Switching converters on a robot's main board disturb its 2.4 GHz radio. Cover them.

Datum: the centre of the converter area, on the board's top face. Solder lands form a rectangle whose centre lines are 18.7 mm apart in x and 35.7 mm in y. The parts inside are up to 3.5 mm tall and shed some heat. The cover is soldered down in the same oven pass as the rest, and flux fumes must get out.

A processor socket begins at x = -13, the board ends at x = 12, and screw heads lie beyond y = ±26. There is ample height. No force acts on it except handling by the placement machine, which needs a flat spot in the middle to lift it. Quantity: 30,000 yearly.

It has to solder without plating and fold sharply, so I take nickel silver strip, 0.3 mm thick. At this number a stamping die pays: it pierces and blanks a flat cross, and the four sides are folded down.

Outside it measures 19 × 36 × 4.5 mm, which sets the edges on the lands' centre lines. There is 4.2 mm inside, 0.7 mm above the tallest part. Bends have a 0.3 mm inner radius, equal to the sheet.

The sides stop 1.5 mm short of each corner. The folds then never collide, and no corner has to be drawn. These gaps are tiny beside the 125 mm wavelength at 2.4 GHz, as are the four 2.5 mm vents that let out fumes and heat. The vents sit at (±4, ±10), so the middle of the lid stays plain for the suction nozzle.

The part in CadQuery (millimetres):

```python
"""Shield can. A lid with four folded sides over the converters"""

import cadquery as cq

SHIELD = (19, 36, 4.5)
SHIELD_SHEET = 0.3
SHIELD_NOTCH, SHIELD_VENT, SHIELD_VENTS = 1.5, 2.5, [(x, y) for x in (-4, 4) for y in (-10, 10)]

length, width, height = SHIELD


def channel(plane, across, along):
    """A strip of sheet with both sides folded down"""
    bend = 2 * SHIELD_SHEET
    return (
        cq.Workplane(plane)
        .moveTo(-across / 2, 0)
        .vLineTo(height - bend)
        .tangentArcPoint((bend, bend))
        .hLineTo(across / 2 - bend)
        .tangentArcPoint((bend, -bend))
        .vLineTo(0)
        .hLine(-SHIELD_SHEET)
        .vLineTo(height - bend)
        .tangentArcPoint((-SHIELD_SHEET, SHIELD_SHEET))
        .hLineTo(-across / 2 + bend)
        .tangentArcPoint((-SHIELD_SHEET, -SHIELD_SHEET))
        .vLineTo(0)
        .close()
        .extrude(along / 2 - SHIELD_NOTCH, both=True)
    )


can = (
    channel("XZ", length, width)
    .union(channel("YZ", width, length))
    .faces(">Z")
    .workplane(origin=(0, 0, height))
    .pushPoints(SHIELD_VENTS)
    .hole(SHIELD_VENT)
)

result = can
```
